- Guides the sprung drive wheel of a mobile robot up and down. Two rods, 110 mm apart, serve each wheel.
- It stands upright between two steel plates whose facing sides are 128 mm apart. Each plate has a 6.6 mm hole on the rod's axis, reached from outside.
- Two linear ball bushings for a 12 mm shaft, each 30 mm long and stacked end to end, slide on it by ±10 mm.
- Worst load, at peak motor torque with the spring fully pressed: a bending moment of 12 N·m, brought in by the bushings.
- Indoors, dusty, some damp.
- 1200 a year.

Balls run on this surface, so it must be hard and true. Linear shafting is sold hardened and ground to 12 mm h6. I cut it to 128 mm and leave the running surface alone.

Only the ends are worked: faced, chamfered 0.5 mm so that the rod enters the bushings without harming them, and tapped M6, 18 mm deep, in the soft core. A screw through each plate then clamps the rod end to end. It needs no collar or shoulder, which would stop the bushings from sliding on.

Taking the whole 12 N·m at one section, the stress is 12,000 / 170 mm³ = 71 MPa, low for this steel. A film of oil keeps rust off.

The model, in FreeCAD:

```python
"""Guide rod."""

import FreeCAD as App
import Part
from FreeCAD import Vector

BASE_Z = 76
BASE_T = 12
DECK_Z = 216
BASE_TOP = BASE_Z + BASE_T
ROD_D = 12
ROD_L = DECK_Z - BASE_TOP
UP, DOWN = Vector(0, 0, 1), Vector(0, 0, -1)


def tapped(point, d, depth, direction):
    """Blind thread, with its tap drill running on below."""
    core = {3: 2.5, 4: 3.3, 5: 4.2, 6: 5}[d]
    thread_hole = Part.makeCylinder(d / 2, depth, point, direction)
    drill_hole = Part.makeCylinder(core / 2, depth + d, point, direction)
    return thread_hole.fuse(drill_hole)


THREAD_DEPTH = {4: 14, 6: 18}
d = ROD_D
length = ROD_L
thread = 6

pillar = Part.makeCylinder(d / 2, length)
pillar = pillar.makeChamfer(0.5, [e for e in pillar.Edges if isinstance(e.Curve, Part.Circle)])
for point, direction in ((Vector(0, 0, length), DOWN), (Vector(0, 0, 0), UP)):
    pillar = pillar.cut(tapped(point, thread, THREAD_DEPTH[thread], direction))

result = pillar.removeSplitter()
Part.show(result)
```
